Between an 18-tooth pinion and a 29-tooth gear runs this idler, at centre distances of 59.0 and 76.1 mm. Both neighbours have normal module 3, 20 degrees and a 15 degree right-hand helix. It turns on two tapered roller bearings, 17 x 40 x 13.25 mm, whose cones are clamped on a fixed shaft with their back faces outward and 32 mm apart. From the front cone's back face, the pinion's teeth lie from 3.5 to 27.5 mm and the gear's from 4 to 28 mm. Each mesh carries 6 kN, so every tooth is bent both ways in each turn. Beside the pinion, a 93 mm wheel on the same axis starts at 33.5 mm; beside the gear, a 99 mm clutch drum on its axis starts at 32.5 mm. Oil-sprayed; 4,000 a year.

The centre distances leave 20 teeth, of the opposite hand to both neighbours, with tips at 68.1 mm. I make the gear 27 mm wide, so that it overlaps both neighbours at each end and their full 24 mm carries load. The root stress is about 6,000 / (24 x 3 x 0.33) = 250 MPa, reversing, so the teeth need a carburised steel: 16MnCr5, forged, turned and hobbed.

The 40 mm cups press into 39.96 mm seats, ground after hardening. Between them stands a rib 5.5 mm wide with a 34 mm bore. Each cup rests against it, and its width follows from 32 - 2 x 13.25. Under the tooth roots 7.3 mm of rim remains, which is why I wouldn't go to a larger bearing. Tips are chamfered 0.8 mm at both faces, and the teeth are thinned by 0.1 mm for backlash.

The part in CadQuery (millimetres):

```python
"""Idler gear. Its z runs along the axis to the rear; the front cone's back face lies at z = -22."""

from math import acos, atan, cos, degrees, hypot, pi, radians, sin, sqrt, tan
import cadquery as cq

MODULE, HELIX, BACKLASH = 3, 15, 0.1  # backlash is taken off each gear
IDLER_TEETH = 20
IDLER_Z = (-19.5, 7.5)
TRANSVERSE = MODULE / cos(radians(HELIX))
IDLER_FACE = -22
CUP_GRIP = 0.04
TAPER_D = 40
TAPER_WIDTH = 13.25
TAPER_CONE = 12
CONE_SPACER = 8
IDLER_SHOULDER = IDLER_FACE + 2 * TAPER_CONE + CONE_SPACER


def polar(r, angle):
    return r * cos(angle), r * sin(angle)


def flanks(module, count, root, tip, thin, helix=0, pressure=20, blend=0):
    """The involute flanks of all teeth in turn, each a list of points; the first tooth lies on +x."""
    pitch = module * count / 2 / cos(radians(helix))
    angle = atan(tan(radians(pressure)) / cos(radians(helix)))
    base, involute = pitch * cos(angle), lambda a: tan(a) - a
    flare = lambda r: (blend - sqrt(abs(blend**2 - max(root + blend - r, 0) ** 2))) / r
    half = lambda r: pi / 2 / count - thin / 2 / pitch + involute(angle) - involute(acos(min(base / r, 1))) + flare(r)
    radii = [root + (tip - root) * (k / 9) ** (2 if blend else 1) for k in range(10)]
    return [[polar(r, 2 * pi * n / count - side * half(r)) for r in radii[::side]] for n in range(count) for side in (1, -1)]


def toothed(sketch, sides):
    """Draws the flanks on the workplane, joined by arcs at the tips and roots."""
    for k, side in enumerate(sides):
        following = sides[(k + 1) % len(sides)]
        middle = polar(hypot(*side[-1]), 2 * pi * k / len(sides))
        sketch = sketch.spline(side).threePointArc(middle, following[0])
    return sketch.close()


def tip_d(count, helix=0, module=MODULE):
    return module * (count / cos(radians(helix)) + 2)


def twist(count, helix, length):
    """Degrees that a helical tooth winds over this length."""
    return degrees(length * tan(radians(helix)) / (TRANSVERSE * count / 2))


def tooth_gaps(count, span, helix, module=MODULE):
    """What the hob takes out of a blank."""
    tip = tip_d(count, helix, module) / 2
    sides = flanks(module, count, tip - 2.25 * module, tip + 0.2, BACKLASH, helix, blend=0.35 * module)
    length = span[1] - span[0]
    sketch = cq.Workplane("XY", origin=(0, 0, span[0])).circle(tip + 1)
    return toothed(sketch, sides).twistExtrude(length, twist(count, helix, length))


CUP_SEAT = TAPER_D - CUP_GRIP
IDLER_RIB = IDLER_FACE + TAPER_WIDTH, IDLER_SHOULDER - TAPER_WIDTH

# blank, with a bearing cup seat on each side of the rib
blank = (
    cq.Workplane("XY", origin=(0, 0, IDLER_Z[0]))
    .circle(tip_d(IDLER_TEETH, HELIX) / 2)
    .extrude(IDLER_Z[1] - IDLER_Z[0])
    .edges("%CIRCLE")
    .chamfer(0.8)
    .faces(">Z")
    .workplane()
    .hole(34)
    .faces(">Z")
    .workplane()
    .hole(CUP_SEAT, IDLER_Z[1] - IDLER_RIB[1])
    .faces("<Z")
    .workplane()
    .hole(CUP_SEAT, IDLER_RIB[0] - IDLER_Z[0])
    .faces("<Z or >Z")
    .edges(cq.selectors.RadiusNthSelector(0))
    .chamfer(0.5)
)

result = blank.cut(tooth_gaps(IDLER_TEETH, IDLER_Z, -HELIX))
```
